Design the edge member that joins the roof of a drone's parcel box to its side wall, inside the corner. Both are 1 mm sheet. Datum: the inner corner line, at mid-length. The corner posts leave 302 mm between them.

- Side wall: 2.4 mm blind rivets at x = 0, ±67 and ±144, 8 below the roof
- Roof: the same rivets at ±67 and ±144, 8 from the wall
- Roof bearers: M2.5 screws pass through at ±98.5, 8 from the wall
- Hanger block on the roof: M3 screws at ±18, 15 from the wall. They are tightened from above once the box is closed

The rivets grip 2 to 4 mm in all. The hanger pulls up with as much as 270 N. Keep the parcel space clear. Quantity is 400 a year.

An angle section is all this corner needs, and standard 6063-T6 angle comes straight from stock. It is sawn to length and drilled in a jig, with no tooling beyond that.

The hanger's screws decide the leg. They lie 15 mm from the wall, and nobody can hold a nut inside a closed box, so each gets a 4.2 mm hole for a press nut. The nut's flange is 6.3 mm across and reaches to 18.2 mm. A 15 mm angle would end in the middle of the hole; 20 x 20 mm carries the whole flange.

At 1.5 mm thick, the angle and the 1 mm sheet make 2.5 mm, within the rivets' grip, and it takes little from the parcel's room. Rivet holes are 2.5 mm, and the bearer screws get 2.9 mm.

The length is 301.6 mm, which leaves 0.2 mm at each post. The hole pattern is symmetrical about the middle, so the same rail fits both sides of the box.

The model, in FreeCAD:

```python
"""Top rail. The origin is the brief's datum; y points inward from the side wall, and z points down from the roof."""

import FreeCAD as App
import Part
from FreeCAD import Vector

CLEAR = {2.5: 2.9, 3: 3.4, 4: 4.5}  # ISO 273 medium
CLINCH_D = 4.2  # hole for an M3 press nut: self-clinching in metal, broaching in laminate
BOX_L = 336
BOX_W = 228
PANEL_T = 1
TOP_ANGLE, ANGLE_T = 20, 1.5
POST_LEG = 17
EDGE = 9  # rivets from the box's edges
RIVET_HOLE = 2.5
GRIP = PANEL_T + ANGLE_T
LONG_RAIL_L = BOX_L - 2 * POST_LEG - 0.4
LONG_RIVETS = (-144, -67, 0, 67, 144)
LID_RIVETS = tuple(x for x in LONG_RIVETS if x)
BEARER_X = 98.5
HANGER_Y = 106
SHOE_SCREWS = [(-18, 8), (18, 8)]


def angle_section(flat, upright):
    return [(0, 0), (flat, 0), (flat, ANGLE_T), (ANGLE_T, ANGLE_T), (ANGLE_T, upright), (0, upright)]


INSET = EDGE - PANEL_T
TOP_HOLES = [*[("z", x, INSET, RIVET_HOLE) for x in LONG_RIVETS],
             *[("y", x, INSET, RIVET_HOLE) for x in LID_RIVETS],
             *[("y", x, BOX_W / 2 - PANEL_T - HANGER_Y + y, CLINCH_D) for x, y in SHOE_SCREWS],
             *[("y", i * BEARER_X, INSET, CLEAR[2.5]) for i in (-1, 1)]]


def rail_hole(leg, x, inset):
    """Where a hole starts, and its way."""
    if leg == "y":
        return Vector(x, inset, 0), Vector(0, 0, 1)
    return Vector(x, 0, inset), Vector(0, 1, 0)


def rail(section, length, drilled):
    points = [Vector(-length / 2, y, z) for y, z in section]
    bar = Part.Face(Part.makePolygon(points + points[:1])).extrude(Vector(length, 0, 0))
    holes = []
    for leg, x, inset, d in drilled:
        start, way = rail_hole(leg, x, inset)
        holes.append(Part.makeCylinder(d / 2, GRIP, start, way))
    return bar.cut(holes)


def make_top_rail():
    return rail(angle_section(TOP_ANGLE, TOP_ANGLE), LONG_RAIL_L, TOP_HOLES)


result = make_top_rail()
Part.show(result)
```
